In a servo's gear train, this wheel takes the drive from the motor's brass pinion: 9 teeth, module 0.3, 20 degrees, shift +0.4, at a centre distance of 7.66 mm, running up to 11,500 rpm and stalling at 8.1 mN m. It is carried by a bronze pinion whose 11 teeth (module 0.3, shift +0.4) are cut down to 3.3 mm across over the lowest 1.3 mm, and must turn it without slip. With the carrier's lower end as datum, the motor pinion spans -0.55 to 1.65 mm, another wheel sweeps past at 1.75 mm and the output gear's hub at 1.65 mm, the deck is at -0.35 mm with a brass insert 4 mm across standing up to -0.05 mm under the carrier, and fixed parts allow a radius of 6.6 mm. Yearly need: 50,000, greased for life.

This is the fastest and least loaded wheel, so acetal suits it: quiet against a metal pinion and light. The tooth force is 8.1 mN m / 1.35 mm = 6 N. On a 1.3 mm face that is 15 MPa, or about 45 MPa at the root with a form factor near 3, below acetal's yield.

I mould it straight round the bronze pinion. The plastic fills the gaps between the shortened teeth, so the torque passes by form and there is no press fit to creep.

Forty-two teeth with a shift of -0.4 fit the centre distance and give a 12.96 mm tip circle, inside the 6.6 mm radius. The gate sits in a dimple 2 mm across and 0.3 mm deep, 3.8 mm from the axis, so that its mark stays clear of the wheel passing above.

CAD program (FreeCAD, mm):

```python
"""First wheel. Moulded round the shortened teeth of the first pinion."""

import math
import FreeCAD as App
import Part
from FreeCAD import Vector

pressure_angle = 20
# module, teeth, shift, backlash
first_wheel = (0.3, 42, -0.4, 0.03)
first_pinion = (0.3, 11, 0.4, 0.02)
first_face = 1.3
small_spigot = 3.3
gate_x, gate_dimple = 3.8, (2, 0.3)  # sinks the first wheel's gate mark clear of the second wheel


def polar(radius, angle):
    return Vector(radius * math.cos(math.radians(angle)), radius * math.sin(math.radians(angle)), 0)


def spline(points):
    curve = Part.BSplineCurve()
    curve.interpolate(points)
    return curve.toShape()


def toothed(gear, outside=None):
    """Involute teeth with round roots and one tooth on +X; outside cuts them short."""
    module, teeth, shift, backlash = gear
    angle, pitch = math.radians(pressure_angle), module * teeth / 2
    base = pitch * math.cos(angle)
    root = module * (teeth - 2.5 + 2 * shift) / 2
    tip = (outside or module * (teeth + 2 + 2 * shift)) / 2
    thickness = module * (math.pi / 2 + 2 * shift * math.tan(angle)) - backlash

    def half_tooth(radius):
        roll = math.acos(min(1, base / radius))
        return math.degrees(thickness / (2 * pitch) + math.tan(angle) - angle - math.tan(roll) + roll)

    foot = root + 0.3 * module
    radii, step, edges = [foot + (tip - foot) * k / 5 for k in range(6)], 360 / teeth, []
    for middle in (k * step for k in range(teeth)):
        rising = [polar(r, middle - half_tooth(r)) for r in radii]
        falling = [polar(r, middle + half_tooth(r)) for r in reversed(radii)]
        edges += [
            spline(rising),
            Part.Arc(rising[-1], polar(tip, middle), falling[0]).toShape(),
            spline(falling),
            Part.Arc(falling[-1], polar(root, middle + step / 2), polar(foot, middle + step - half_tooth(foot))).toShape(),
        ]
    return Part.Face(Part.Wire(edges))


wheel = toothed(first_wheel).extrude(Vector(0, 0, first_face))
wheel = wheel.cut(toothed(first_pinion, small_spigot).extrude(Vector(0, 0, first_face)))
wheel = wheel.cut(Part.makeCylinder(gate_dimple[0] / 2, gate_dimple[1], Vector(gate_x, 0, first_face - gate_dimple[1])))

result = wheel
Part.show(result)
```
